This part closes a machine bay and holds the upper ends of four vertical guide rods on which a cutting head slides; with x and y measured from the frame's middle, the rods stand at x = -155.5 and -68.5, y = -77 and 102, and end in 16 mm spigots, 4.5 mm long and tapped M10. It rests on 10 mm frame plates centred on x = -180 and -43, which have M5 holes at y = -145, -60, 75 and 155 and take 5 mm dowels at (-43, -102) and (-180, 115), in holes reamed at assembly; a 20 mm screw passes at (-112, 102), and the rising head needs room about x = -112, 100 mm wide in front of y = -96 and 60 mm wide in front of y = 76, with hose elbows outboard of x = -129 in front of y = -154. Cutting puts about 2.5 kN sideways into the rod tops, outdoors; 200 a year.

The plate is a cover and also the upper anchor of the rods, so it must be stiff and well located. I cut it from 10 mm S235 by laser, 150 × 330 mm, then drill and bore it.

The openings follow the head: 108 mm wide at the front, then 62 mm wide back to y = 78. That leaves 4 mm and 1 mm at each side. One front corner is cut away for the elbows, and a 22 mm hole passes the screw.

Each rod sits in a 16.04 mm seat, 5 mm deep from below, with an 11 mm hole above for its bolt. The spigot is shorter than the seat, so the rod's shoulder pulls up against the plate.

The eight 5.5 mm screw holes have play and can't locate anything. Two reamed 5.02 mm holes take dowels, which carry the side force: 2,500 N / (2 × 19.6 mm²) = 64 MPa in shear. The frame is welded, and the dowels have only about 0.01 mm of play in the plate, so holes made separately won't line up. I leave these two out until assembly. With the head running freely from stop to stop and the screws tight, I drill and ream through plate and frame together to 4.98 mm, a press fit for the dowels in the frame, then open the plate's holes to 5.02 mm.

CAD program (CadQuery, mm):

```python
"""Top plate."""

import cadquery as cq

SLIP = 0.04
DOWEL = 0.02
LEAD_IN = 0.5
CLEAR = {5: 5.5, 6: 6.6, 8: 9, 10: 11, 12: 13.5}
HALF_W = 185
HALF_L = 275
PLATE_T = 10
WALL_X = 38
BAY_X = 112
CHEEK_Y = -154
TOP_T = 10
TOP_Y = (-160, 170)
TOP_LIP = 1.5
TOP_SCREW_Y, WALL_DOWEL_Y, SIDE_DOWEL_Y = (-145, -60, 75, 155), -102, 115
SPINDLE_Y = 8
HEAD_Y = (-104, 112)
HUMP_W = 60
HUMP_Y = 68
ROD_SPAN, ROD_Y, ROD_SPIGOT, ROD_SEAT = 87, (-85, 94), 16, 5
RODS = [(side * ROD_SPAN / 2, y) for y in ROD_Y for side in (-1, 1)]
ADAPTER_W = 100
NUT_Y = ROD_Y[1]

UNDERSIDE = cq.Plane(origin=(0, 0, 0), xDir=(1, 0, 0), normal=(0, 0, -1))  # its y runs along -Y


def bored(body, points, d, depth):
    """A seat with a lead-in."""
    return (
        body.copyWorkplane(cq.Workplane(UNDERSIDE))
        .pushPoints([(x, -y) for x, y in points])
        .cskHole(d, d + 2 * LEAD_IN, 90, depth)
    )


ROD_HOLES = [(-BAY_X + x, SPINDLE_Y + y) for x, y in RODS]
DEPTH_AT = (-BAY_X, SPINDLE_Y + NUT_Y)

WALL_SCREW_X, SIDE_SCREW_X = -(WALL_X + PLATE_T / 2), -(HALF_W - PLATE_T / 2)
TOP_SCREWS = [(x, y) for x in (WALL_SCREW_X, SIDE_SCREW_X) for y in TOP_SCREW_Y]
TOP_DOWELS = [(WALL_SCREW_X, WALL_DOWEL_Y), (SIDE_SCREW_X, SIDE_DOWEL_Y)]

plate = (
    cq.Workplane("XY")
    .center(-(HALF_W + WALL_X) / 2, sum(TOP_Y) / 2)
    .rect(HALF_W - WALL_X + 2 * TOP_LIP, TOP_Y[1] - TOP_Y[0])
    .extrude(TOP_T)
    .edges("|Z")
    .fillet(3)
)

for width, end in ((ADAPTER_W + 8, HEAD_Y[0]), (HUMP_W + 2, HUMP_Y)):  # the motor and the worm's hump rise here
    plate = plate.cut(
        cq.Workplane("XY")
        .center(-BAY_X, SPINDLE_Y + end + 2 - HALF_L / 2)
        .rect(width, HALF_L)
        .extrude(TOP_T)
        .edges("|Z")
        .fillet(1.5)
    )

plate = plate.cut(  # and its elbows here
    cq.Workplane("XY")
    .center(-HALF_W, CHEEK_Y - HALF_L / 2)
    .rect(BAY_X, HALF_L)
    .extrude(TOP_T)
)

plate = (
    plate.copyWorkplane(cq.Workplane("XY", origin=(0, 0, TOP_T)))
    .pushPoints([DEPTH_AT])
    .hole(22)
    .pushPoints(TOP_SCREWS)
    .hole(CLEAR[5])
    .pushPoints(ROD_HOLES)
    .hole(CLEAR[10])
)
plate = bored(plate, TOP_DOWELS, 5 + DOWEL, TOP_T)
plate = bored(plate, ROD_HOLES, ROD_SPIGOT + SLIP, ROD_SEAT)

result = plate
```
